We need the rear half of a hand-held repeater pipette, 200 mm long and at most 38 mm wide. The fingers wrap it, the index finger just above the lever pivot. Heights run from the foot, depths back from the seam. A front cover starts 20 mm up.

- Syringe tip, pushed in from the front: axis 4 mm deep, neck 22 × 6 mm, flange 26 × 4.5 mm above it. Two 3 mm leaf springs at ±12.2 mm press the flange down and must not be overbent.
- Slide: back 13.3 mm deep, shoes 19.6 mm wide. They stop at 34 mm; the slide's top stops at 98.5 mm. Hand force 15 N.
- Rack: 5 mm wide, back face 8.1 mm deep, pushed rearward with 19 N between 106 and 111 mm.
- Pivot pin 4 × 22 mm: 25 mm deep, 127 mm up, in a bridge's forks, open to the rear. The bridge's plate is screwed in between the halves, from the seam to 2.9 mm deep and from 98.7 to 105.2 mm up.
- Tongue: a spring strip 10 mm wide, which the dial slides up and down. Its back is 1.2 mm deep at 148 and 165 mm.
- Dial: bore 8.2 mm, 183.5 mm up. A flat detent spring, keyed to this half, and a 2.9 × 9.5 mm screw hold it.
- Cover bosses, 4.6 mm: ±12.3 mm at 30; ±11.3 mm at 102.3 and 155. Those at 30 and 155 reach 1.5 mm behind the seam as spigots; those at 102.3 sit on the bridge. Each takes a 2.2 × 13 mm screw.

Wiped with isopropanol, 4 to 40 °C. 20,000 a year.

Everything inside this half can open towards the seam, so I mould it in ABS with a straight front-to-back pull and no side cores. The outer wall is 2 mm, up to 3 mm behind the middle of the slide's channel, and at least 1.5 mm under the flutes.

The back follows what lies behind it. It is 16.5 mm deep at the fluted grip, bulges to enclose the pivot at 25 mm, then hollows for the index finger.

In the foot, a 22.3 mm U passes the neck and leaves (26 − 22.3) / 2 = 1.85 mm of lip under each side of the flange. Ribs beside the leaf springs stop the flange after it lifts 0.15 mm at the rear to 0.27 mm at the front, before the springs yield.

The slide's channel is 20 mm wide and narrows to 18 mm at 34 mm height. That step is the lower stop.

Two beds stand 0.1 mm behind the rack. The lower one, from 99 to 110 mm, backs it over most of the length where it is pushed. Two pads close the pivot's forks, 0.05 mm behind the pin.

The dial turns on four ribs of an 8 mm post. Six screws enter from behind, so the cover's face stays whole.

The model, in build123d:

```python
"""Shell."""

import functools
from math import radians, tan
from build123d import *

LENGTH, WIDTH, FRONT = 200, 33, 8.5
HALF, WALL, DRAFT = WIDTH / 2, 2, 0.75
SLOPE = tan(radians(DRAFT))
KEEL = [(-20, -2), (-35, 105), (-20.3, 201)]  # the back is one arc, which two hollows interrupt
BACK_R, CROWN_AXIS = 16, 20
GRIP_X = -16.5
HOLLOW_X, HOLLOW_Z, HOLLOW_R = -17, 148.5, 13
BULGE_Z, BULGE_R, HEEL_Z, HEEL_R = 119, 14, 22.5, 4
FLUTES, FLUTE_PITCH, FLUTE_Z, FLUTE_R, FLUTE_DEPTH = 15, 5, 31, 6, 0.5
COVER_Z = 20
COVE_R = 5
CHANNEL_W = 18
SCREW_X = -7.5
SCREW_HOLE_D = 2.4
HEAD_HOLE_D = 4.6
LOW_SCREW, MID_SCREW, TOP_SCREW = (12.3, 30), (11.3, 102.3), (11.3, 155)  # y, z
SCREWS = [(s * y, z) for y, z in (LOW_SCREW, MID_SCREW, TOP_SCREW) for s in (-1, 1)]
BOSS_D, COVER_BOSS_D, SPIGOT = 7.2, 4.6, 1.5
FLOOR_X, GUIDE_W, STOP_Z = -13.5, 20, 34
WEBS_Z, WEB = (148, 165), 1.6  # carry the tongue
TIP_X = -4
NECK_D = 22
FLANGE_T = 4.5
TIP_PLAY = 0.3
LIP_Z, LEDGE_Z, LEDGE_H, SLIT_H, SLIT_X, NOSE_X = 5.8, 12.8, 2.8, 1.7, 0.3, 6.5
FLANGE_SPRING_Y = 12.2
FLANGE_SPRING_W = 3
RIB_Z = LIP_Z + FLANGE_T + 0.5  # stops the flange before its springs yield
RIB_W, RIB_GAP = 1.6, FLANGE_SPRING_W + 0.7  # each spring flexes freely between two ribs
DIAL_Z = LENGTH - HALF
POST_D = 8
POST_TUBE_D = 5.6
POST_RIB = 1.4
POST_X = 3.6
PIVOT_X = -25
PIVOT_Z = 127
PIVOT_D = 4
LEG_GAP = 11
LEG_T = 2.7
TRAVEL = 51
RACK_X = -3.1
RACK_W = 5
NOSE_H = 1.2
TONGUE_X = RACK_X + 0.15
RAMP_H = NOSE_H + 0.55  # the tongue steps forward by so much, to clear the rack's top end
BLOCK_TOP = 47.5
BRIDGE_Z, BRIDGE_X, BED_X = BLOCK_TOP + TRAVEL, RACK_X + 0.2, RACK_X - RACK_W - 0.1
CHEEK_Y = LEG_GAP / 2 + LEG_T + 0.1
DOWN = (Align.CENTER, Align.CENTER, Align.MAX)


def across(x):
    """A sketch plane square to x; its axes are y and z."""
    return Plane.YZ.offset(x)


def wedge(width, widest, back, front):
    """A tall prism that gives side faces their draft: it narrows both ways from x = widest."""
    side = [(x, width / 2 - SLOPE * abs(x - widest)) for x in sorted({back, widest, front})]
    with BuildPart() as prism:
        with BuildSketch():
            Polygon(*[(x, -y) for x, y in side], *side[::-1], align=None)
        extrude(amount=1.1 * LENGTH, both=True)
    return prism.part


def creases(body):
    """The edges along which two faces meet at an angle."""
    normals = {}
    for face in body.faces():
        for edge in face.edges().filter_by(lambda e: e.length > 0.01):
            normals.setdefault(edge, []).append(face.normal_at(edge.center()))
    return [edge for edge, pair in normals.items() if pair[0].get_angle(pair[-1]) > 10]


@functools.cache
def hull(wall):
    """The shell's outer body, or the room that lies so far inside it."""
    with BuildPart() as body:
        with BuildSketch(Plane.XZ) as keel:
            with BuildLine():
                ThreePointArc(*KEEL)
                Polyline(KEEL[2], (20, KEEL[2][1]), (20, KEEL[0][1]), KEEL[0])
            make_face()
            Polygon((20, 0), (20, LENGTH + 20 * SLOPE), (-40, LENGTH - 40 * SLOPE), (-40, -10), (20, -10), align=None, mode=Mode.INTERSECT)
            fillet(keel.vertices().group_by(Axis.Y, tol_digits=-1)[-1].sort_by(Axis.X)[0], HALF)
            if wall:
                offset(amount=-wall, kind=Kind.INTERSECTION)
        extrude(amount=WIDTH, both=True)
        add(wedge(WIDTH - 2 * wall + 20 * SLOPE, 10, -40, 10), mode=Mode.INTERSECT)
        fillet([e for e in body.edges() if abs(e.center().Y) > 5 and e.center().X < 0 and e.center().Z > 50], BACK_R - wall)
        with BuildSketch(Plane.XZ) as back:  # finger hollow and grip, crowned across
            corners = [(HOLLOW_X, HOLLOW_Z + 13.3, HOLLOW_R), (HOLLOW_X, HOLLOW_Z - 12.8, HOLLOW_R), (GRIP_X, BULGE_Z - 1, BULGE_R), (GRIP_X, HEEL_Z, HEEL_R)]
            Polygon((15, -10), (15, 210), (-45, 210), (-45, HOLLOW_Z + 14.5), corners[0][:2], corners[1][:2], (-45, HOLLOW_Z - 14), (-45, BULGE_Z + 1),
                    corners[2][:2], corners[3][:2], (-45, HEEL_Z - 3), (-45, -10), align=None)
            for x, z, r in corners:
                fillet(back.vertices().sort_by_distance((x, z, 0))[0], r)
            if wall:
                offset(amount=-wall, kind=Kind.INTERSECTION)
        crown = Axis((CROWN_AXIS, 0, 0), (0, 0, 1))
        add(revolve(axis=crown, mode=Mode.PRIVATE).rotate(crown, 180), mode=Mode.INTERSECT)
    return body.part


ledge_top, nose = LEDGE_Z + LEDGE_H - 0.04, NOSE_X - LEDGE_H / 2
with BuildPart() as post:  # the dial turns on the edges of four ribs
    with BuildSketch(across(POST_X)), Locations((0, DIAL_Z)):
        Rectangle(WIDTH, POST_RIB)
        Rectangle(POST_RIB, WIDTH)
        Circle(POST_D / 2, mode=Mode.INTERSECT)
        Circle(POST_TUBE_D / 2)
    extrude(amount=-30, taper=-0.5)
with BuildPart() as inside:  # what stands in the room
    with BuildSketch(across(10)):
        with Locations((0, LIP_Z - 5)):
            Rectangle(WIDTH, 10)
    with BuildSketch(across(10)):
        with Locations((0, (LEDGE_Z + COVER_Z) / 2)):
            Rectangle(WIDTH, COVER_Z - LEDGE_Z)
    extrude(amount=-45, taper=-0.5)
    with BuildSketch(Plane.XZ):  # the flange springs clip on this nose; the lip's edge is bevelled
        Polygon((nose, LEDGE_Z - 1), (11, LEDGE_Z - 1), (11, ledge_top + SLIT_H + 0.2), (-22, ledge_top + SLIT_H - 0.15), (-22, ledge_top + 0.27), (nose, ledge_top), align=None)
        with Locations((nose, ledge_top - LEDGE_H / 2)):
            Circle(LEDGE_H / 2, mode=Mode.SUBTRACT)
        Polygon((FRONT - 1.5, LIP_Z + 0.2), (FRONT + 1.5, LIP_Z - 1.5), (FRONT + 1.5, LIP_Z + 0.2), align=None)
    extrude(amount=WIDTH, both=True, mode=Mode.SUBTRACT)
    with BuildSketch(across(SLIT_X)):
        with Locations((0, ledge_top + SLIT_H / 2)):
            Rectangle(CHANNEL_W + 3, SLIT_H + 1)
    extrude(amount=-27, taper=-0.5)
    with BuildSketch(across(nose - 0.5)):  # a rib to each side keeps the spring in line, and stops the flange
        with GridLocations(2 * FLANGE_SPRING_Y, 0, 2, 1), GridLocations(RIB_GAP + RIB_W, 0, 2, 1), Locations((0, RIB_Z + 1.5)):
            Rectangle(RIB_W, 3)
    add(split(extrude(amount=-27, taper=-0.5, mode=Mode.PRIVATE), Plane((1, 0, RIB_Z), z_dir=(-1, 0, 2)), mode=Mode.PRIVATE))
    with BuildSketch(across(COVE_R)):
        with Locations((0, COVER_Z + COVE_R / 2)):
            Rectangle(GUIDE_W + 2.8, COVE_R + 1)
    extrude(amount=-COVE_R - 1, taper=-0.5)
    with BuildSketch(across(0)):
        with Locations((0, (COVER_Z - 1 + BRIDGE_Z) / 2)):
            Rectangle(GUIDE_W + 3, BRIDGE_Z - COVER_Z + 1)
        with Locations(*[(s * (y + 2), z) for y, z in (LOW_SCREW, TOP_SCREW) for s in (-1, 1)]):
            SlotCenterToCenter(4, BOSS_D)
    extrude(amount=-35, taper=-0.5)
    with BuildSketch(across(TONGUE_X + RAMP_H - 0.1)):
        with Locations(*[(0, z) for z in WEBS_Z]):
            Rectangle(WIDTH, WEB - 0.2)
    extrude(amount=-35, taper=-0.5)
    with BuildSketch(across(BRIDGE_X)):
        with Locations(*[(s * (MID_SCREW[0] + 2), MID_SCREW[1]) for s in (-1, 1)]):
            SlotCenterToCenter(4, BOSS_D)
        with Locations((0, BRIDGE_Z + 0.5)):
            Rectangle(WIDTH, 3)
    extrude(amount=-15, taper=-0.5)
    with BuildSketch(across(PIVOT_X - PIVOT_D / 2 - 0.05)):  # pads keep the pivot in the bridge's forks
        with GridLocations(2 * CHEEK_Y + 6, 0, 2, 1), Locations((0, PIVOT_Z)):
            Rectangle(6, PIVOT_D + 1)
    extrude(amount=-8, taper=-0.5)
    for width, z, length in ((RACK_W + 3.6, BRIDGE_Z, 8), (RACK_W + 1.4, sum(WEBS_Z) / 2, 24)):
        with BuildSketch(across(BED_X - 0.6)):
            with Locations((0, z)):
                Rectangle(width, length)
        extrude(amount=10, taper=-3, mode=Mode.SUBTRACT)
    with BuildSketch(across(BED_X)):  # the rack's two beds; a ramp leads on to the upper one
        with Locations((0, BRIDGE_Z + 6)):
            Rectangle(WEB, 11)
        with Locations((0, WEBS_Z[1])):
            Rectangle(WEB - 0.2, WEBS_Z[1] - WEBS_Z[0] + 7, align=(Align.CENTER, Align.MAX))
    add(extrude(amount=-24, taper=-0.5, mode=Mode.PRIVATE) - Pos(BED_X, 0, WEBS_Z[0] - 7) * Rot(0, 15, 0) * Box(2, 4, 10))
    with BuildSketch(across(FLOOR_X)):  # the slide's channel; its step is the lower stop
        with Locations((0, (STOP_Z + BRIDGE_Z) / 2)):
            Rectangle(GUIDE_W, BRIDGE_Z - STOP_Z)
        with Locations((0, STOP_Z - 12)):
            Rectangle(CHANNEL_W, 26)
    extrude(amount=25, taper=-0.5, mode=Mode.SUBTRACT)
    with BuildSketch(across(FLOOR_X)):
        with Locations((0, COVER_Z)):
            Rectangle(CHANNEL_W, 22)
    extrude(amount=-20, taper=0.5, mode=Mode.SUBTRACT)
    with BuildSketch(across(-1)):  # lead-in for the slide
        with Locations((0, (STOP_Z + BRIDGE_Z) / 2)):
            Rectangle(GUIDE_W + 0.1, BRIDGE_Z - STOP_Z - 2)
    extrude(amount=1.5, taper=-25, mode=Mode.SUBTRACT)
    add(post)
    with BuildSketch(across(-3)), Locations((0, DIAL_Z)):
        Rectangle(2 * POST_D, POST_RIB - 0.2)
        Rectangle(POST_RIB - 0.2, 2 * POST_D)
    extrude(amount=-25, taper=-0.5)
with BuildPart() as shell:
    add(hull(0))
    fillet([e for e in creases(shell) if e.center().X < -5 and e.center().Z > 5], 1.5)
    with BuildSketch(Plane.XZ) as seam:
        Polygon((0, 210), (-45, 210), (-45, (45 + FRONT) * SLOPE), (FRONT, 0), (FRONT, COVER_Z - FRONT * SLOPE), (0, COVER_Z), align=None)
        fillet(seam.vertices().sort_by_distance((0, COVER_Z, 0))[0], COVE_R)
    extrude(amount=WIDTH, both=True, mode=Mode.INTERSECT)
    fillet([e for e in creases(shell) if e.center().Z < 1 or e.center().X > FRONT - 0.1 and e.center().Z < 15], 1)
    with BuildSketch(Plane.XZ):
        with Locations(*[(GRIP_X + FLUTE_DEPTH - FLUTE_R, FLUTE_Z + k * FLUTE_PITCH) for k in range(FLUTES)]):
            Circle(FLUTE_R)
        split(bisect_by=Plane.YZ.offset(GRIP_X - 0.1))
    crown = Axis((CROWN_AXIS + 6, 0, 0), (0, 0, 1))
    add(revolve(axis=crown, revolution_arc=60, mode=Mode.PRIVATE).rotate(crown, -30), mode=Mode.SUBTRACT)
    add(hull(WALL) - inside.part, mode=Mode.SUBTRACT)
    with BuildSketch(Plane.XY.offset(-1)):  # the neck's opening
        r, x = (NECK_D + TIP_PLAY) / 2, TIP_X + TIP_PLAY / 2
        with Locations((x, 0)):
            Circle(r)
        side = [(x, r), (FRONT - 1, r + (FRONT - 1 - x) * SLOPE), (FRONT + 1, r + 1.6)]
        Polygon(*[(u, -v) for u, v in side], *side[::-1], align=None)
    extrude(amount=LIP_Z + 2, mode=Mode.SUBTRACT)
    add(split(post.part, across(-1), mode=Mode.PRIVATE))
    with Locations(across(POST_X) * Pos(0, DIAL_Z)):  # a key for the detent spring, and the screw's hole
        with Locations((0, 0.6 - POST_D / 2)):
            Box(POST_RIB, 1, 2)
        Cone(1, 1.2, 25.3, align=DOWN, mode=Mode.SUBTRACT)
    for x, d, reach, places in ((SCREW_X, HEAD_HOLE_D, -20, SCREWS), (SCREW_X, SCREW_HOLE_D, 8, SCREWS), (-SPIGOT - 0.2, COVER_BOSS_D + 0.15, 2, SCREWS[:2] + SCREWS[4:])):
        with BuildSketch(across(x)):
            with Locations(*places):
                Circle(d / 2)
        extrude(amount=reach, taper=-0.5, mode=Mode.SUBTRACT)

result = shell.part
```
